- Job: fix the two ends of a toothed drive belt to a travelling bridge. Datum: the belt's back, at the middle of the joint.
- Below the 2.5 mm belt, 25 mm wide, lies a bought toothed clamp plate of 160 × 50 × 6.5 mm. It has M5 threads 25 and 70 mm to either side along the belt, and 17.5 mm to either side across it.
- A beam lies 1.2 mm under the clamp plate; nothing may touch it.
- Above, two 12 mm truck plates have their undersides 19.8 mm up. Their inner edges are 60 mm from the middle. They have M5 holes over the outer threads, with sunk heads.
- Belt pull: 1,500 N at peak.
- Six a year.

The jaw fills the 19.8 mm between belt and truck plates and bridges the 120 mm gap between them. It has the clamp plate's outline, 160 × 50 mm, so it presses the belt along the whole toothed length and reaches 20 mm under each truck plate.

The outer four screws pass through the truck plates. At 6 kN each and a friction of 0.15 they hold 3.6 kN, against 1.5 kN of pull. The inner four stand in the gap, where nothing takes their heads. There the jaw is counterbored 3.5 mm, so that a 25 mm screw fills the clamp's thread and ends 0.3 mm inside it. Without the counterbore that screw would catch 2.7 mm of thread, and a 30 mm one would touch the beam.

It is sawn from 6061-T6 flat bar, faced to height and drilled.

The part in OpenSCAD (millimetres):

```openscad
// Truck jaw.

$fn = 96;

CLEARANCE = 5.5;  // M5
COUNTERBORE = 9.5;
GRID = 38.1;
FRAME_Z = 1528;
RUNNER = [77.5, 44, 30];
PULLEY_D = 61.8;
BELT_T = 2.5;
PULLEY_HIGH = 53;
length = 160;  // AT10: 8 teeth on each end of the belt
w = 50;
bolts = [25, 70];
JAW_BOLT_Y = 17.5;
JAW_COUNTERBORE = 3.5;
BELT_BEAM_Z = FRAME_Z + 4 * GRID;
TRUCK_Z = BELT_BEAM_Z + 2 * GRID + RUNNER[2];
high = TRUCK_Z - BELT_BEAM_Z - PULLEY_HIGH - PULLEY_D / 2 - BELT_T;
eps = 0.01;

// A screw's clearance hole, down from the top; head: how deep it is counterbored.
module clear(head = 0) {
    translate([0, 0, -eps])
        cylinder(d = CLEARANCE, h = high + 2 * eps);
    if (head > 0)
        translate([0, 0, high - head])
            cylinder(d = COUNTERBORE, h = head + eps);
}

// The four corners of a rectangle of holes.
module pattern(half_x, half_y) {
    for (sx = [-1, 1], sy = [-1, 1])
        translate([sx * half_x, sy * half_y, 0])
            children();
}

// Reaches down from a plate to the back of the belt.
// It spans the gap between the two truck plates.
module truck_jaw() {
    difference() {
        translate([-length / 2, -w / 2, 0])
            cube([length, w, high]);

        // The inner four, then the outer four.
        // The inner screws pass through no plate.
        pattern(bolts[0], JAW_BOLT_Y) clear(JAW_COUNTERBORE);
        pattern(bolts[1], JAW_BOLT_Y) clear();
    }
}

truck_jaw();
```
